- The threaded mouth of a spray tank, through which it is filled and rinsed.
- Datum: the flat top of the tank's round stub, on its axis. The stub is HDPE, 108 mm outside, with a 96 mm hole and a 4 mm round on its outer top edge. The joint must be permanent and tight.
- Screw cap, also HDPE: internal thread 108 x 5 mm, 102.6 mm core, threaded from 5.5 to 21.5 mm above the datum. Its sponge seal covers 90 to 102 mm diameter and needs a rim at 28 mm height.
- A strainer basket, 89 mm across with a 93.4 mm flange 1 mm thick, hangs inside and must not touch the seal.
- The cap must turn freely by hand from 0 to 40 °C, also after chemicals have swollen the plastic.
- 400 a year.

The stub is HDPE, so the neck must be HDPE too if it is to be welded. I turn it from thick-walled pipe, since 400 a year hardly repay a threaded mould, and spin-weld it on. A 5 mm long spigot centres it in the hole while the face outside it melts to the stub's 2 mm wide flat; that weld needs a leak test. The spigot is 95.5 mm across: at 96 mm, the same as the hole, it would have no play to enter and spin. The weld also takes up about 0.5 mm of length, so the neck is 28.5 mm long between that face and the rim, and the rim ends 28 mm above the datum; without that stock it would end at about 27.5 mm.

The thread's crest is 107.4 mm, 0.6 mm under the cap's size. HDPE grows about 0.00015 per degree, so 20 °C of difference takes up 0.3 mm, and the rest is for swelling.

The top 7 mm are plain at 100.9 mm, so the cap starts straight. The two threads overlap by about 12 mm, so the cap is off in under three turns.

The bore is 90 mm. A 94 mm seat, 2.5 mm deep, sinks the strainer's flange 1.5 mm below the rim, so the cap seals on the neck itself. The rim that remains is about 3.5 mm wide.

The model, in build123d:

```python
"""Filler neck. Spin-welded into the tank. The origin is on the neck's axis, 22 mm below the flat top of the tank's stub. The strainer hangs below the rim, so that the cap seals on the neck itself."""

import math
from build123d import *

NECK_D = 108
NECK_TOP = 50
NECK_BORE = 90
STRAINER_SEAT_D, STRAINER_SEAT = 94, 2.5
NECK_PITCH = 5
NECK_LAND = 7
STUB_TOP = 22
STUB_HOLE = 96
SPIGOT_L = 5
SPIGOT_PLAY = 0.5  # across, so that the spigot enters the stub's hole and spins in it
WELD_MELT = 0.5  # length that the spin weld takes up
WELD_FACE = STUB_TOP - WELD_MELT  # as turned; once it has melted in, the rim stands at NECK_TOP
NECK_PLAY = 0.6  # the neck's thread is cut this much under size, so that the cap runs free when the HDPE is warm or swollen


def sin(angle):
    return math.sin(math.radians(angle))


def cos(angle):
    return math.cos(math.radians(angle))


def ring(points):
    return Wire.make_polygon([Vector(*p) for p in points])


def turned(profile, axis="Z"):
    """An outline of (radius, height), revolved."""
    if axis == "Z":
        return Solid.revolve(Face(ring([(r, 0, h) for r, h in profile])), 360, Axis.Z)
    return Solid.revolve(Face(ring([(h, r * cos(-45), r * sin(-45)) for r, h in profile])), 360, Axis.X)


NECK_CREST_R = (NECK_D - NECK_PLAY) / 2
NECK_LAND_R = NECK_CREST_R - 0.65 * NECK_PITCH
NECK_OUTSIDE = [(NECK_LAND_R, NECK_TOP), (NECK_LAND_R, NECK_TOP - NECK_LAND), (NECK_CREST_R, NECK_TOP - NECK_LAND - 3.5), (NECK_CREST_R, WELD_FACE)]
NECK_INSIDE = [(STRAINER_SEAT_D / 2, NECK_TOP), (STRAINER_SEAT_D / 2, NECK_TOP - STRAINER_SEAT), (NECK_BORE / 2, NECK_TOP - STRAINER_SEAT)]

with BuildPart() as neck:
    add(turned([*NECK_OUTSIDE, ((STUB_HOLE - SPIGOT_PLAY) / 2, WELD_FACE), ((STUB_HOLE - SPIGOT_PLAY) / 2, WELD_FACE - SPIGOT_L), (NECK_BORE / 2, WELD_FACE - SPIGOT_L), *NECK_INSIDE[::-1]]))

result = neck.part
```
